Needed 400 times a year, this bridge spans four levers in a mirror tilter, backs their springs and carries the flat spring on which the mirror's platform turns. Heights count from the tops of the titanium body's two side walls at their ends, whose inner faces are 24.4 mm apart and which have M1.6 threads at x ±13.95, y ±11.95; the levers and their seats fill the space out to y ±10.45 and up to 10.2, and four 5 mm coil springs at ±3.3, ±5.6 end at 11.4, push up with 72 N each and are 1.8 mm longer before fitting. The flat spring is screwed down with M1.6 at height 12.75, at (9.3, -9.3) and (-9.3, 9.3), its 19 mm ring dips up to 0.17 mm, four struts with 1.6 mm heads pass upward at ±2.15, ±2.15, and the cover's ceiling is at 13.8, its inner walls at x ±15.8 and y ±13.5.

The springs lift the plate with 288 N in all. It is 1.8 mm thick and spans 21 mm between two end walls. At the spring seats 13.9 mm of full thickness remain, so the stress is about 144 × 4.9 / 7.5 = 94 MPa, against some 275 MPa for titanium grade 2. The same metal as the body also keeps both growing alike.

Tongues on the end walls reach 3.6 mm down between the body's walls, with 0.05 mm on each side. The springs meet their 5.2 mm seats only 2.7 mm before the frame is down, so the tongues guide it first.

Two round pads lift the flat spring 0.45 mm off the plate, more than its ring dips. An 8.2 mm window lets the struts' heads through with 0.26 mm to spare. The frame is milled from bar: pads and top first, then the channel over the levers.

The model, in build123d:

```python
"""Guide frame. Bridges the levers: it backs the preload springs and carries the gimbal spring.

The brief's height 0, the tops of the body's side walls, is z = 41 here.
"""

from build123d import *

WIDTH, DEPTH, HEIGHT = 34, 30, 56
SEAM = 0.1  # gap between the covers, and between them and the body
PLATFORM_TOP = 57.2
PIVOT_Z = PLATFORM_TOP - 3.3
COVER_WALL = 1.2
COVER_FACE = 1.5
METRIC = {1.6: (0.35, 1.25, 1.8, 1.8), 2: (0.4, 1.6, 2.2, 2.2), 2.5: (0.45, 2.05, 2.7, 2.9), 4: (0.7, 3.3, 4.3, 4.4)}
LEAD_IN = 0.3  # chamfer on pilots and seats
STACK_X = 8.7
STACK_Y = 5.6
SPRING_X = 3.3
SPRING_Z1 = 52.4
SPRING_SEAT_D = 5.2
BODY_X, BODY_Y = WIDTH / 2 - COVER_WALL - SEAM, DEPTH / 2 - COVER_FACE
BODY_TOP = 41
POCKET_W = 7
WALL_X = STACK_X + POCKET_W / 2
LEVER_SEAT_Y = 10.45
HEEL_X = BODY_X - 0.1
GIMBAL_T = 0.3
GIMBAL_Z = PIVOT_Z - GIMBAL_T / 2
GIMBAL_TAB_XY = 9.3
GIMBAL_TAB_D = 3.4
FRAME_X, FRAME_Y, RAIL_Y = WALL_X - 0.05, BODY_Y - 0.1, LEVER_SEAT_Y + 0.05
FRAME_TOP, CEILING_Z, FRAME_LUG_TOP, RAIL_Z = 53.3, 51.5, 46, 43.6
TONGUE_W, TONGUE_H = 1.5, 3.6  # the tongues guide the frame before the springs reach their pockets
FRAME_WINDOW_D, FRAME_SCREW_X, FRAME_SCREW_Y = 8.2, 13.95, 11.95
CORNERS = [(1, 1), (-1, 1), (-1, -1), (1, -1)]  # signs of x and y for the springs and the frame's screws
UP = (Align.CENTER, Align.CENTER, Align.MIN)
DOWN = (Align.CENTER, Align.CENTER, Align.MAX)


def across(y):
    """Sketch plane in x and z at that y; it looks to the front."""
    return Plane.XZ.offset(-y)


def rectangle(u0, u1, v0, v1):
    with BuildSketch() as sketch:
        Polygon((u0, v0), (u1, v0), (u1, v1), (u0, v1), align=None)
    return sketch.sketch


def turned(*outline):
    """A solid of revolution about z from its (radius, z) outline."""
    with BuildPart() as part:
        with BuildSketch(Plane.XZ):
            Polygon(*outline, align=None)
        revolve(axis=Axis.Z)
    return part.part


SPRINGS = [(sx * SPRING_X, sy * STACK_Y) for sx, sy in CORNERS]
FRAME_SCREWS = [(sx * FRAME_SCREW_X, sy * FRAME_SCREW_Y) for sx, sy in CORNERS]
GIMBAL_TABS = [(s * GIMBAL_TAB_XY, -s * GIMBAL_TAB_XY) for s in (-1, 1)]

with BuildPart() as frame:
    with BuildSketch(across(0)) as section:
        add(rectangle(-FRAME_X, FRAME_X, BODY_TOP - TONGUE_H, FRAME_TOP))
        chamfer(section.vertices().group_by(Axis.Y)[0], LEAD_IN)
        add(rectangle(-HEEL_X, HEEL_X, BODY_TOP, FRAME_LUG_TOP))
        add(rectangle(TONGUE_W - FRAME_X, FRAME_X - TONGUE_W, 0, RAIL_Z), mode=Mode.SUBTRACT)
    extrude(amount=FRAME_Y, both=True)
    with Locations((0, 0, CEILING_Z)):
        Box(WIDTH, 2 * RAIL_Y, HEIGHT, align=DOWN, mode=Mode.SUBTRACT)
    with Locations(*[(x, y, FRAME_TOP) for x, y in GIMBAL_TABS]):
        Cylinder(GIMBAL_TAB_D / 2, GIMBAL_Z - FRAME_TOP, align=UP)
    with Locations(*[(x, y, GIMBAL_Z) for x, y in GIMBAL_TABS]):
        Hole(1.6 / 2)
    r, deep = SPRING_SEAT_D / 2, SPRING_Z1 - CEILING_Z
    seat = turned((0, 0), (r + LEAD_IN, 0), (r, LEAD_IN), (r, deep), (0, deep))
    with Locations(*[(x, y, CEILING_Z) for x, y in SPRINGS]):
        add(seat, mode=Mode.SUBTRACT)
    with Locations((0, 0, FRAME_TOP)):
        Hole(FRAME_WINDOW_D / 2)
    with Locations(*[(x, y, FRAME_LUG_TOP) for x, y in FRAME_SCREWS]):
        Hole(METRIC[1.6][2] / 2)

result = frame.part
```
